- A plate on the back of a circulator pump's motor, where the installer reads its ratings.
- Datum: the motor's flat end face, 82 mm across, and the shaft's axis.
- A round nose, 17.94 mm in diameter, stands 7 mm out of the middle. A vent screw with a 20 mm head seats on its end, and must still do so with the plate in place.
- The end wall is 3 mm thick, with two M3 tapped holes through it, 28 mm either side of the axis. Windings lie behind, so nothing may reach far through.
- No load but its own weight.
- The motor is warmed by water of up to 110 °C, and some of that water runs over the plate when the pump is vented.
- 100,000 a year.

A moulded disc is enough here, since the plate carries no load. Glass-filled nylon, PA6-GF30, stands the motor's heat and the hot water from venting.

- **Outside:** 78 mm, which stays 2 mm inside the edge of the motor's flat face and leaves a broad plain front for the marking. The front edge is rounded by 1 mm.
- **Middle hole:** 18.5 mm at the back, about 0.3 mm clear of the nose all round. It is smaller than the vent screw's 20 mm head, so the plate goes on first.
- **Thickness:** 2 mm throughout, for even cooling in the mould. A 5 mm long M3 screw then just fills the 3 mm wall and doesn't reach toward the windings. The nose still stands 5 mm proud, so the vent screw seats on metal and not on the plate.
- **Screw holes:** two, 3.4 mm wide and 56 mm apart, with 0.2 mm a side for moulding tolerance.

Bore and rim have slight draft toward the front, so the disc leaves a plain mould parted at its back.

The part in CadQuery (millimetres):

```python
"""Rating plate."""

import cadquery as cq

NOSE_D = 18
RATING_D = 78
RATING_T = 2
RATING_SCREW_X = 28

plate = (
    cq.Workplane("XZ")
    .polyline([
        (NOSE_D / 2 + 0.25, 0),
        (RATING_D / 2, 0),
        (RATING_D / 2 - 0.05, RATING_T),
        (NOSE_D / 2 + 0.3, RATING_T),
    ])
    .close()
    .revolve(360, (0, 0, 0), (0, 1, 0))
    .faces(">Z")
    .edges(cq.selectors.RadiusNthSelector(-1))
    .fillet(1)
    .faces(">Z")
    .workplane(origin=(0, 0, 0))
    .pushPoints([(RATING_SCREW_X, 0), (-RATING_SCREW_X, 0)])
    .hole(2 * 1.7)
)

result = plate
```
